When two truss blocks are coupled, this half of the pad receives the other pad's studs and takes the clamping force, about 400 N. Origin at the pad's centre on the mounting face, z outward; the piece may fill x = −14 to 0 mm and y = ±18 mm.

A 2 mm backing lies beneath it, with 7.1 mm holes at (−8.5, −12) and (−8.5, 12.5) over M2 threads in the mounting face. Studs 2.8 mm high enter from the front: 2 mm at (−3.4, ±14.5) and (−3.7, 3.3); 2.4 mm at (−4, −1.5) and (−9.5, −1.5); 4 mm over the two threads; 6.4 × 2.4 mm along x at (−7.5, −6.7) and (−6.8, 7.5). They need 0.6 mm of play. An M3 screw passes at (−8, 3). Eighty a year, indoors.

The studs are spread over the whole face, which leaves little room between them for fastening screws. I put two countersunk M2 screws at the floors of the two largest round sockets, where the 4 mm studs then sit above the heads. Below them, 6.6 mm bosses pass through the backing and stand on the mounting face, so the screws pull the block straight onto it.

The block is 3 mm thick. The 2.8 mm studs therefore stop short of the floor and the flat faces meet first. Each socket is 0.6 mm larger than its stud, and the M3 screw has a 3.8 mm hole. Clamping at 400 N puts less than 2 MPa on the remaining face, which PETG can take.

It is printed on its mating face, bosses upward, in fine layers, so the face that must lie flat forms on the printer's bed. A small notch interrupts the outer edge.

The model, in CadQuery:

```python
"""Socket block."""

import cadquery as cq

CORNER_RADIUS = 0.6
LEAD_IN = 0.3
PAD_WIDTH = 26
PAD_HEIGHT = 35
BACKING = 2
PAD_BLOCK = 3
PAD_GAP = 0.2  # from the block to the pad's centre line
PAD_NOTCH = (1.2, 6, 6.5)  # depth, length, place
PAD_SCREWS = [(8.5, -12), (8.5, 12.5)]  # at the floor of the two large sockets
PAD_SCREW_SOCKET = 4.6
PAD_SCREW_HOLE = 2.2
PAD_BOSS_D = 6.6
ROUND_SOCKETS = [(3.4, -14.5, 2.6), (4, -1.5, 3), (9.5, -1.5, 3), (3.7, 3.3, 2.6), (3.4, 14.5, 2.6)]  # x, y, diameter
OBLONG_SOCKETS = [(7.5, -6.7), (6.8, 7.5)]
OBLONG = (7, 3)
COUPLING_PLACE = (8, 3)  # on the pad, to either side
COUPLING_HOLE = 3.8
SCREWS_ON_PAD = [(-x, y) for x, y in PAD_SCREWS]
SCREW_ON_PAD = (-COUPLING_PLACE[0], COUPLING_PLACE[1])  # among the sockets

block = (
    cq.Workplane("XY", origin=(0, 0, BACKING))
    .moveTo(-(PAD_WIDTH / 2 + PAD_GAP) / 2, 0)
    .rect(PAD_WIDTH / 2 - PAD_GAP, PAD_HEIGHT)
    .extrude(PAD_BLOCK)
    .edges("|Z")
    .fillet(CORNER_RADIUS)
    .moveTo(-PAD_WIDTH / 2, PAD_NOTCH[2])
    .rect(2 * PAD_NOTCH[0], PAD_NOTCH[1])
    .cutBlind(PAD_BLOCK)
)

for x, y, d in ROUND_SOCKETS + [(x, y, PAD_SCREW_SOCKET) for x, y in PAD_SCREWS]:
    block = block.moveTo(-x, y).circle(d / 2).cutBlind(PAD_BLOCK)

result = (
    block.pushPoints([(-x, y) for x, y in OBLONG_SOCKETS])
    .slot2D(*OBLONG)
    .cutBlind(PAD_BLOCK)
    .pushPoints([SCREW_ON_PAD])
    .circle(COUPLING_HOLE / 2)
    .cutBlind(PAD_BLOCK)
    .faces(">Z")
    .edges()
    .chamfer(LEAD_IN)
    .pushPoints(SCREWS_ON_PAD)
    .circle(PAD_BOSS_D / 2)
    .extrude(-BACKING)
    .pushPoints(SCREWS_ON_PAD)
    .cskHole(PAD_SCREW_HOLE, PAD_SCREW_SOCKET, 90, depth=BACKING)
)
```
